A crank in a robot's forearm tilts the hand through this part. It connects two parallel 6 mm pins whose centres stay 74 mm apart, each running in a plain bush 8 mm in outside diameter and 4 mm long. Crank and wrist lever are both 20 mm long and swing 60 degrees each way. The drive peaks at 19 N m, so at the ends of travel the force reaches 19 / (0.020 × cos 60°) = 1,900 N, in pull or push. The part moves in a gap between a flat plate and retaining rings, 4.4 mm wide, under a closed cover, whose wall stands 6.5 mm from the line through the pins' centres at mid-travel; keep it within 12 mm of width. Indoors, 200 a year.

Pull, push and a narrow gap call for a flat bar. It is 4 mm thick, which fills the bushes' length and leaves 0.4 mm of play in the gap, and 12 mm wide with round ends, which clears the cover's wall by 0.5 mm.

The weakest section is beside a bush, where 2 mm of metal remains on each side: 1,900 / (4 × 4) = 119 MPa. In push the bar could buckle across its thickness, but that takes π² × 71,000 × 64 / 74² = 8.2 kN, four times the load. 7075-T6 bears both with ease and keeps the moving part light.

The outline is cut by laser from sheet. The two 8 mm holes are then finished in one clamping, since they hold the bushes by a press fit and their distance must equal that between the pivots, or the hand would stand off the crank's angle: by 0.3 degrees for each 0.1 mm at mid-travel, and by twice that at the ends. The link is tumbled to take off the edges, and anodised with the holes plugged, as the layer would narrow them by about 0.01 mm and spoil the fit. It is symmetrical, so either end fits either pin.

CAD program (CadQuery, mm):

```python
"""Wrist link."""

import cadquery as cq

WRIST_DRIVE_Z = 932
WRIST_Z = 858
LINK_BUSH_D = 8
WRIST_LINK_T = 4
WRIST_LINK_W = 12

WRIST_DROP = WRIST_DRIVE_Z - WRIST_Z

result = (
    cq.Workplane("XY")
    .slot2D(WRIST_DROP + WRIST_LINK_W, WRIST_LINK_W)
    .extrude(WRIST_LINK_T)
    .pushPoints([(-WRIST_DROP / 2, 0), (WRIST_DROP / 2, 0)])
    .circle(LINK_BUSH_D / 2)
    .cutThruAll()
)
```
